We need the removable front of a driverless truck's cabinet, 300 a year. One person takes it off for service, against up to 120 N of holding force.

Datum: truck's middle, the side walls' front edges (y 0, rearward positive) and the floor. The walls' outer faces are at ±410 mm, and the roof's underside is at 1,543. Below is a steel skirt, its top at 250 mm. The skirt's face bows at R2,106 from y −132, with R46 corners and sides at ±416.

A control panel fills the upper middle. It starts at y −33, z 1,545 and leans 17° out from vertical as it goes down. It is 722 mm wide and 267 long, with a foot bowed at R660 and 70 mm corner radii. The cover should lie flush with it.

Inside, the frame reaches y −93 at 195 mm off the middle and −80 at 326. Indoor use, with knocks from passing people.

The face bows, rounds two corners and leans back at the top. In steel that means pressing or several welded pieces, and 300 a year won't pay for an injection mould. I vacuum form it from ABS, 3.5 mm thick, over one raised tool, and paint it.

It follows the skirt's front 6 mm further in, with a bow of R2,100 and corners of R40, and clears the frame inside. The side returns have 3° of draft so that the cover leaves the tool; they open from 407 mm at the corners to nearly 410 at the walls. Above 1,240 mm in the middle, rising with the bow to about 1,350 at the corners, the face leans 17°, in one plane with the panel, and its edges are rounded to 10 mm.

After forming, a router cuts the opening for the panel, with 3 mm all round. It also cuts two upright hand slots, 34 x 116 mm, at ±300 mm and 928 mm high, where one person can grip with both hands. The lower edge stays 1 mm above the skirt.

The part in build123d (millimetres):

```python
"""Front cover."""

import functools
import math
from build123d import *

HALF = 410
ROOF = 1545
NOSE, BOW_R, CORNER_R, CORNER_FLAT = -126, 2100, 40, 8
SHEET = 2
ROOF_UNDER = ROOF - SHEET
COVER_T, COVER_Z, COVER_EDGE_R = 3.5, 251, 10
COVER_DRAFT = 3  # on the side returns
CREASE_Z, LEAN = 1240, 17
BROW_Y = NOSE + (ROOF - CREASE_Z) * math.tan(math.radians(LEAN))
GRIP_X, GRIP_Z, GRIP_W, GRIP_H, GRIP_R = 300, 928, 34, 116, 9
CONSOLE_HALF = 361
CONSOLE_DROP = 267
CONSOLE_CORNER = 70
CONSOLE_GAP = 3
COVER_HALF = HALF - 3  # at the corners; the draft widens it to the seam
UP = (0, 0, 1)
RIGHT = (1, 0, 0)
FRONT = (0, -1, 0)


def pair(x, y):
    return [(-x, y), (x, y)]


def patch(x0, x1, y0, y1, r=0):
    """A rectangle between given edges."""
    with BuildSketch() as sketch:
        with Locations(((x0 + x1) / 2, (y0 + y1) / 2)):
            RectangleRounded(abs(x1 - x0), abs(y1 - y0), r) if r else Rectangle(abs(x1 - x0), abs(y1 - y0))
    return sketch.sketch


def plan(grow, back, half=HALF, draft=0):
    """The cabinet seen from above, grown all round: the bow, a short flat, the corners and the sides."""
    reach = BOW_R - CORNER_R
    sweep = math.degrees(math.asin((half - CORNER_R) / math.hypot(reach, CORNER_FLAT)) - math.atan2(CORNER_FLAT, reach))
    with BuildSketch() as sketch:
        with BuildLine():
            bow = CenterArc((0, NOSE + BOW_R), BOW_R + grow, -90 - sweep, 2 * sweep)
            flat = Line(bow @ 1, bow @ 1 + (bow % 1) * CORNER_FLAT)
            corner = JernArc(flat @ 1, flat % 1, CORNER_R + grow, 90 - sweep - draft)
            end = corner @ 1 + (corner % 1) * ((back - (corner @ 1).Y) / (corner % 1).Y)
            side = Line(corner @ 1, end)
            mirror([flat, corner, side], Plane.YZ)
            Line(end, (-end.X, back))
        make_face()
    return sketch.sketch


CONSOLE = Plane((0, BROW_Y, ROOF), x_dir=RIGHT, z_dir=(0, -math.cos(math.radians(LEAN)), math.sin(math.radians(LEAN))))


def shield(half, low, r, corner, high):
    """The console's outline: two straight sides and a round foot."""
    with BuildSketch() as sketch:
        with Locations((0, low + r)):
            Circle(r)
        add(patch(-half, half, low, high), mode=Mode.INTERSECT)
        fillet([v for v in sketch.vertices() if v.Y < high - 1 and abs(v.X) > half - 1], corner)
    return sketch.sketch


@functools.cache
def cover_body(inset, low, high, back):
    """The solid inside the front cover's outer face, or inset behind it."""
    with BuildPart() as body:
        extrude(Plane.XY.offset(low) * plan(-inset, back, COVER_HALF, COVER_DRAFT), amount=high - low, dir=UP)
        slope = CONSOLE.offset(-inset)
        split(bisect_by=slope, keep=Keep.BOTTOM)
        face = max(body.faces().filter_by(GeomType.PLANE), key=lambda f: f.normal_at().dot(slope.z_dir))
        fillet([e for e in face.edges() if e.center().Z < high - 1], COVER_EDGE_R - inset)
    return body.part


NOTCH = (CONSOLE_HALF + CONSOLE_GAP, ROOF - CONSOLE_DROP * math.cos(math.radians(LEAN)) - CONSOLE_GAP, 695, CONSOLE_CORNER)

with BuildPart() as cover:
    add(cover_body(0, COVER_Z, ROOF_UNDER - 1, -2))
    add(cover_body(COVER_T, COVER_Z - 5, ROOF + 5, 5), mode=Mode.SUBTRACT)
    extrude(Plane.XZ * shield(*NOTCH, ROOF + 10), amount=-NOSE, dir=FRONT, mode=Mode.SUBTRACT)
    with BuildSketch(Plane.XZ):  # hand slots
        with Locations(*pair(GRIP_X, GRIP_Z)):
            RectangleRounded(GRIP_W, GRIP_H, GRIP_R)
    extrude(amount=-NOSE, mode=Mode.SUBTRACT)

result = cover.part
```
